The middle housing of a fanless servo motor. It holds the stator, joins the two end shields and sheds heat. z runs rearward from its front face; the rear face is at z 89.5.

- Stator: steel core 163 mm across, z 23.5 to 66.5, fitted from the front with a 156 mm ring board already behind it.
- End shields: a spigot of 165.96 mm, 6 mm long, with an O-ring at each end.
- Screws at each end: four M6 at radius 92, at 30°, 120°, 210° and 300°; one 4 mm dowel at 60°.
- Room: within the 176 mm square flange in front. M12 washers, 24 mm across, lie at ±70.7 mm in its corners.
- Loads: 28.6 N m peak torque from the stator; 1870 N across, 19 mm behind the rear face.
- About 130 W of loss; stator seat up to 100 °C.
- 20,000 needed a year.

A 5 mm tube beside solid corners would be hard to die cast soundly. As an extrusion in 6063-T6 it is simple, and the cooling grooves come with the section: two wide ones on each side, six narrow ones above and six below. Three corners carry a 6.4 mm void. The corners are cut back to clear the M12 washers.

The stator seat is bored to 162.76 mm, 0.24 mm tight, and the frame is shrunk on hot. At 100 °C aluminium has outgrown the steel by about 0.15 mm, and the 0.09 mm left holds far more than 28.6 N m. If the core didn't give at all, the wall would see 69,000 × 0.24/163 = 102 MPa.

A collar of 160 mm bore stops the stator at z 66.5 and still lets the 156 mm board through. Both ends are bored to 166 mm for the spigots, with a lead-in for the O-rings.

CAD program (build123d, mm):

```python
"""Frame."""

import math
from build123d import *

FRAME_AT = 22.5
BRACKET_AT = 112
FRAME_L = BRACKET_AT - FRAME_AT
BODY_HALF, CROWN = 87, 1  # the sides fall by CROWN toward their edges
TOP_HALF, SIDE_HALF, RELIEF_R, EDGE_R = 58.5, 56, 14, 1.2  # the reliefs clear ISO 7089 M12 washers
TUBE_R = 86.5  # floor of the grooves
SIDE_GROOVE_Y, SIDE_GROOVE_W = 35, 11
TOP_GROOVES_X, TOP_GROOVE_W = (19, 28, 37), 4.5
PLATE_RECESS_W, PLATE_RECESS_DEEP = 20, 0.6  # in the underside
TIE_R = 92
TIE_ANGLE = 30
TIE_THREAD = 14.5
DOWEL_ANGLE = 60
DOWEL_D = 4
DOWEL_HOLE_DEEP = 7
SPIGOT_D = 166
SPIGOT_L = 6
FIN_VOID_D = 6.4
STATOR_D = 163
STATOR_AT = 46
STATOR_GRIP = 0.24  # shrink fit: 0.09 is left at 100 C, which holds some 500 N m; 105 MPa in the frame at -15 C
SHEET_T, SHEETS = 0.5, 86
STACK = SHEET_T * SHEETS
FRAME_BORE, FRAME_LEAD_BORE, STOP_L = 160, 164, 3
BOX_X = -17
FEET_HALF = 41.5
THREAD_PITCH = {3: 0.5, 4: 0.7, 5: 0.8, 6: 1}


def slope(degrees):
    return math.tan(math.radians(degrees))


def polar(radius, angle):
    return radius * math.cos(math.radians(angle)), radius * math.sin(math.radians(angle))


def circle_of(radius, count, start):
    return [polar(radius, start + 360 * k / count) for k in range(count)]


TIES = circle_of(TIE_R, 4, TIE_ANGLE)
DOWEL = polar(TIE_R, DOWEL_ANGLE)
FIN_POCKETS = circle_of(TIE_R, 4, DOWEL_ANGLE)[1:]


def outline(points, plane=Plane.XY):
    """A face through (u, v) corners; a third number rounds that corner."""
    with BuildSketch(plane) as s:
        Polygon(*[p[:2] for p in points], align=None)
        for u, v, r in (p for p in points if len(p) > 2):
            fillet(s.vertices().sort_by_distance((u, v, 0))[0], r)
    return s.sketch


def profile(points):
    """A half section through (radius, z) corners, to revolve about z."""
    return outline(points, Plane.XZ)


def tapped_hole(d, depth):
    """A blind thread that goes down from z = 0, with its tap drill 3 pitches deeper."""
    core, drilled = (d - THREAD_PITCH[d]) / 2, depth + 3 * THREAD_PITCH[d]
    with BuildPart() as p:
        revolve(profile([(0, 0), (d / 2, 0), (d / 2, -depth), (core, -depth), (core, -drilled), (0, -drilled - core / slope(59))]), Axis.Z)
    return p.part


def dowel_hole(d):
    with BuildPart() as p:
        r = d / 2
        revolve(profile([(0, 0), (r + 0.3, 0), (r, -0.3), (r, -DOWEL_HOLE_DEEP), (0, -DOWEL_HOLE_DEEP - r / slope(59))]), Axis.Z)
    return p.part


def body_section(pad_y=None):
    """The body's cross: crowned sides, flat top and underside, corners relieved for the mounting screws."""
    with BuildSketch() as s:
        Rectangle(2 * (BODY_HALF - CROWN), 2 * BODY_HALF)
        for side in (1, -1):
            with BuildLine():
                arc = ThreePointArc((side * (BODY_HALF - CROWN), -SIDE_HALF), (side * BODY_HALF, 0), (side * (BODY_HALF - CROWN), SIDE_HALF))
                Line(arc @ 1, arc @ 0)
            make_face()
        with GridLocations(2 * TOP_HALF + 60, 2 * SIDE_HALF + 60, 2, 2):
            RectangleRounded(60, 60, RELIEF_R, mode=Mode.SUBTRACT)
        if pad_y:
            with Locations((-TOP_HALF, BODY_HALF)):
                Rectangle(TOP_HALF + BOX_X + FEET_HALF, pad_y - BODY_HALF, align=Align.MIN)
        fillet([v for v in s.vertices() if (abs(v.X) > BODY_HALF - CROWN - 0.1 or abs(v.Y) > BODY_HALF - 0.1) and v.Y < BODY_HALF + 0.1], EDGE_R)
    return s.sketch


def frame_section():
    """The extruded section: a tube with fins, two wide grooves a side, six narrow ones above and below."""
    with BuildSketch() as grooves:
        with GridLocations(2 * BODY_HALF, 2 * SIDE_GROOVE_Y, 2, 2):
            Rectangle(40, SIDE_GROOVE_W)
        for x in TOP_GROOVES_X:
            with GridLocations(2 * x, 2 * BODY_HALF, 2, 2):
                Rectangle(TOP_GROOVE_W, 40)
        Circle(TUBE_R, mode=Mode.SUBTRACT)
    with BuildSketch() as s:
        add(body_section())
        plain = [Vector(v) for v in s.vertices()]
        add(grooves.sketch, mode=Mode.SUBTRACT)
        fillet([v for v in s.vertices() if all((Vector(v) - w).length > 0.01 for w in plain)], 0.7)
        with Locations((0, -BODY_HALF)):
            Rectangle(PLATE_RECESS_W, 2 * PLATE_RECESS_DEEP, mode=Mode.SUBTRACT)
        Circle(FRAME_BORE / 2, mode=Mode.SUBTRACT)
        with Locations(*FIN_POCKETS):
            Circle(FIN_VOID_D / 2, mode=Mode.SUBTRACT)
    return s.sketch


STATOR_SEAT_R, STATOR_STOP = (STATOR_D - STATOR_GRIP) / 2, STATOR_AT + STACK - FRAME_AT
SPIGOT_SEAT = [(SPIGOT_D / 2 + 0.5, 0), (SPIGOT_D / 2, 1.2), (SPIGOT_D / 2, SPIGOT_L + 0.5)]
FRAME_FRONT_BORE = [*SPIGOT_SEAT, (FRAME_LEAD_BORE / 2, SPIGOT_L + 0.5), (FRAME_LEAD_BORE / 2, STATOR_STOP - STACK - 2.5), (STATOR_SEAT_R, STATOR_STOP - STACK - 0.5),
                    (STATOR_SEAT_R, STATOR_STOP), (FRAME_BORE / 2 - 1, STATOR_STOP)]
FRAME_REAR_BORE = [*[(r, FRAME_L - z) for r, z in SPIGOT_SEAT[:2]], (SPIGOT_D / 2, STATOR_STOP + STOP_L), (FRAME_BORE / 2 - 1, STATOR_STOP + STOP_L)]

with BuildPart() as p:
    extrude(frame_section(), FRAME_L)
    revolve(profile([(0, 0), *FRAME_FRONT_BORE, *FRAME_REAR_BORE[::-1], (0, FRAME_L)]), Axis.Z, mode=Mode.SUBTRACT)
    for z, turn in ((0, 180), (FRAME_L, 0)):
        with Locations(*[Location((x, y, z), (turn, 0, 0)) for x, y in TIES]):
            add(tapped_hole(6, TIE_THREAD), mode=Mode.SUBTRACT)
        with Locations(Location((*DOWEL, z), (turn, 0, 0))):
            add(dowel_hole(DOWEL_D), mode=Mode.SUBTRACT)

result = p.part
```
